- Job: top half of a talking toy cube. It shows the face and holds a square, rocking, lit top captive.
- Datum: table, under the cube's middle; sizes in mm.
- Lower shell: 64 square at z 30, corner radius 12, with a lip 1 thick that rises to z 32.2, its outside 30.9 from the middle.
- Rocking top: 52 square, corners 7.5. Its flanges reach 27.3 from the middle and press up at z 60 with about 1 N. It dips 1, rocks 2 degrees and must not twist. The flanges end 16.2 to each side of the middle of an edge.
- Inner frame: its deck, 1.6 thick, comes up to z 46.8; 1.7 x 6 screws at (±25.5, ±25.5) from below.
- Mouth bezel: 44 x 6.4, centred on the front seam.
- Face: two eyes above the mouth that also vent the inside, each backed by a 9 disc of cloth.
- Side faces meet those of other cubes at the seam. Falls of 0.85 m.
- 30,000 a year.

The rim decides this shell. Its opening is 52.9 mm square, a gap of 0.45 mm round the moving top, and its flat underside at z 60 is the ledge that the flanges meet. Eight ribs, 17 mm to each side of an edge's middle, stand 0.2 mm beyond the flange ends and stop the top from twisting.

Four corner bosses hang from the ledge to z 46.8. The frame screws up against them, which traps the top with no further piece. A 6 mm screw bites 4.4 mm past the deck.

It is moulded in ABS with 2 mm walls and 1 degree of draft from the seam up, so the seam is the widest line and cubes touch there.

Each eye is eleven 1.1 mm holes at 1.6 mm pitch, with one inner hole left out as a glint. A slide forms them, through a wall thinned to 1.1 mm. The recess for the cloth runs down to the seam, so the core can leave it.

CAD program (FreeCAD, mm):

```python
"""Upper shell."""

from math import radians, tan

import FreeCAD as App
import Part
from FreeCAD import Vector

WIDTH = 64  # at the seam
CORNER = 12
EDGE = 7.5
SEAM = 30
TOP = 63.6
DRAFT = 1
REVEAL = 0.15  # shadow line at the seam
WALL = 2
LOWER_WALL = 2.1  # the sides of the lower shell, which carry the lip
RIB = 1.2
RIB_DRAFT = 0.5
LIP_H = 2.2
LIP_T = 1
LIP_PLAY = 0.15
EYE_X = 11
EYE_Z = 41
EYE_PITCH = 1.6
EYE_HOLE = 1.1
EYE_WALL = 1.1  # the wall is thinner behind the holes
EYE_ROWS = (".oo.", "o.oo", "oooo", ".oo.")  # the missing inner hole is the glint
MOUTH_W = 44
MOUTH_H = 6.4
MOUTH_PROUD = 0.3
MOUTH_PLAY = 0.1
BEZEL_DEPTH = 3.7
BEZEL_BACK = -WIDTH / 2 - MOUTH_PROUD + BEZEL_DEPTH
CAP = 52
CAP_CORNER = 7.5
CAP_GAP = 0.45
LEDGE = 60  # underside of the rim
FLANGE_T = 1.2
FLANGE_RIB_AT = 17
PILOT = 1.35
BOSS_D = 3.6
FRAME_SCREW_AT = 25.5
DECK_TOP = 46.8
EYE_MESH_D = 9
QUARTERS = ((1, 1), (-1, 1), (-1, -1), (1, -1))
EYE_HOLES = [(side * EYE_X + (column - 1.5) * EYE_PITCH, EYE_Z + (1.5 - row) * EYE_PITCH)
             for side in (-1, 1) for row, line in enumerate(EYE_ROWS) for column, mark in enumerate(line) if mark == "o"]


def lean(height, angle=RIB_DRAFT):
    return height * tan(radians(angle))


def half_width(z):
    """From the middle to the outside of a flat wall at height z."""
    return WIDTH / 2 - lean(abs(z - SEAM), DRAFT)


def slab(bottom, top):
    """Everything between two heights."""
    return Part.makeBox(2 * WIDTH, 2 * WIDTH, top - bottom, Vector(-WIDTH, -WIDTH, bottom))


def rounded_square(width, corner, z):
    half = width / 2
    flat = half - corner
    middle = flat + corner * 0.5**0.5
    edges = []
    for turn in range(4):
        rotation = App.Rotation(Vector(0, 0, 1), 90 * turn)
        a, b, c, d = [rotation.multVec(Vector(x, y, z))
                      for x, y in ((half, -flat), (half, flat), (middle, middle), (flat, half))]
        edges += [Part.LineSegment(a, b).toShape(), Part.Arc(b, c, d).toShape()]
    return Part.Wire(edges)


def drafted_square(width, corner, z, height, draft=DRAFT):
    """A rounded square block that narrows upwards, or widens with a negative draft."""
    inward = lean(height, draft)
    return Part.makeLoft([rounded_square(width, corner, z),
                          rounded_square(width - 2 * inward, corner - inward, z + height)], True, True)


def skin(end, inset=0):
    """The solid form of a shell from the seam to its closed end, less an inset all round."""
    form = drafted_square(WIDTH - 2 * inset, CORNER - inset, SEAM, end - SEAM - inset)
    rim = [e for e in form.Edges if e.CenterOfMass.z > end - inset - 0.01]
    return form.makeFillet(EDGE - inset, rim)


def pilot_hole(d, depth):
    """A cored hole for a thread-forming screw, with draft and a lead-in; it runs up from z = 0."""
    profile = Part.makePolygon([Vector(0, 0, 0), Vector(d / 2 + 0.3, 0, 0), Vector(d / 2, 0, 0.3),
                                Vector(d / 2 - lean(depth), 0, depth), Vector(0, 0, depth), Vector(0, 0, 0)])
    return Part.Face(profile).revolve(Vector(0, 0, 0), Vector(0, 0, 1), 360)


def mouth_notch():
    """The seat of the bezel, half in each shell."""
    r = MOUTH_H / 2 + MOUTH_PLAY
    end = MOUTH_W / 2 + MOUTH_PLAY
    x = end - r

    def point(px, pz):
        return Vector(px, BEZEL_BACK, SEAM + pz)

    slot = Part.Wire([
        Part.LineSegment(point(-x, -r), point(x, -r)).toShape(),
        Part.Arc(point(x, -r), point(end, 0), point(x, r)).toShape(),
        Part.LineSegment(point(x, r), point(-x, r)).toShape(),
        Part.Arc(point(-x, r), point(-end, 0), point(-x, -r)).toShape(),
    ])
    return Part.Face(slot).extrude(Vector(0, -BEZEL_DEPTH - 1, 0))


def eye_holes(length=2 * WALL):
    y = -(half_width(EYE_Z) - WALL - 0.5)
    return [Part.makeCylinder(EYE_HOLE / 2, length, Vector(x, y, z), Vector(0, -1, 0)) for x, z in EYE_HOLES]


def flange_rib(x, y):
    """A rib that hangs from the ledge, with its inner end at x."""
    height = 4 * FLANGE_T
    wires = []
    for z, inward in ((LEDGE, 0), (LEDGE - height, lean(height))):
        x1, x2 = x + inward, x + 3.6 - inward
        y1, y2 = y - RIB / 2 + inward, y + RIB / 2 - inward
        wires.append(Part.makePolygon([Vector(x1, y1, z), Vector(x2, y1, z), Vector(x2, y2, z),
                                       Vector(x1, y2, z), Vector(x1, y1, z)]))
    return Part.makeLoft(wires, True, True)


def corner_boss(x):
    """A boss that hangs from the ledge, round at x and joined to the wall further out."""
    wires = []
    for z, inward in ((LEDGE, 0), (DECK_TOP, lean(LEDGE - DECK_TOP))):
        r = BOSS_D / 2 + 0.1 - inward
        end = x + 2.3 - inward
        sides = Part.makePolygon([Vector(x, -r, z), Vector(end, -r, z), Vector(end, r, z), Vector(x, r, z)])
        nose = Part.Arc(Vector(x, r, z), Vector(x - r, 0, z), Vector(x, -r, z)).toShape()
        wires.append(Part.Wire(sides.Edges + [nose]))
    return Part.makeLoft(wires, True, True)


def eye_seat(x):
    """The seat of an eye mesh, on a plane that leans with the wall."""
    r = EYE_MESH_D / 2 + 0.2
    height = EYE_Z - SEAM
    foot = r + lean(height, DRAFT)
    sides = Part.makePolygon([Vector(x - r, height, 0), Vector(x - foot, 0, 0),
                              Vector(x + foot, 0, 0), Vector(x + r, height, 0)])
    arch = Part.Arc(Vector(x + r, height, 0), Vector(x, height + r, 0), Vector(x - r, height, 0)).toShape()
    seat = Part.Face(Part.Wire(sides.Edges + [arch])).extrude(Vector(0, 0, -WALL))
    seat.Placement = App.Placement(Vector(0, EYE_WALL - WIDTH / 2, SEAM), App.Rotation(Vector(1, 0, 0), 90 - DRAFT))
    return seat


def make_upper_shell():
    opening = CAP + 2 * CAP_GAP
    shell = skin(TOP)
    # Opening for the cap, with a soft rim
    shell = shell.cut(drafted_square(opening, CAP_CORNER + CAP_GAP, LEDGE, TOP - LEDGE + 1, -DRAFT))
    shell = shell.makeFillet(0.4, [e for e in shell.Edges if e.CenterOfMass.z > TOP - 1])
    # Hollow, up to the ledge that stops the cap
    shell = shell.cut(skin(TOP, WALL).common(slab(SEAM - 1, LEDGE)))
    # Rebate for the lower shell's lip
    lip = LOWER_WALL - LIP_T - LIP_PLAY
    shell = shell.cut(drafted_square(WIDTH - 2 * lip, CORNER - lip, SEAM, LIP_H))
    shell = shell.common(slab(SEAM + REVEAL, TOP + 1))
    # Ribs that guide the cap's flanges
    ribs = [flange_rib(opening / 2 + 0.15, y).rotated(Vector(0, 0, 0), Vector(0, 0, 1), angle)
            for angle in (0, 90, 180, 270) for y in (-FLANGE_RIB_AT, FLANGE_RIB_AT)]
    shell = shell.fuse(ribs).removeSplitter()
    # Corner bosses for the frame
    bosses = [corner_boss(FRAME_SCREW_AT * 2**0.5).rotated(Vector(0, 0, 0), Vector(0, 0, 1), angle)
              for angle in (45, 135, 225, 315)]
    shell = shell.fuse(bosses).removeSplitter()
    pilot = pilot_hole(PILOT, LEDGE - DECK_TOP - 1.8)
    shell = shell.cut([pilot.translated(Vector(sx * FRAME_SCREW_AT, sy * FRAME_SCREW_AT, DECK_TOP))
                       for sx, sy in QUARTERS])
    # Seats for the eye meshes, open to the seam for the core
    shell = shell.cut([eye_seat(-EYE_X), eye_seat(EYE_X)])
    shell = shell.cut(mouth_notch())
    shell = shell.cut(eye_holes())
    return shell


result = make_upper_shell()
Part.show(result)
```
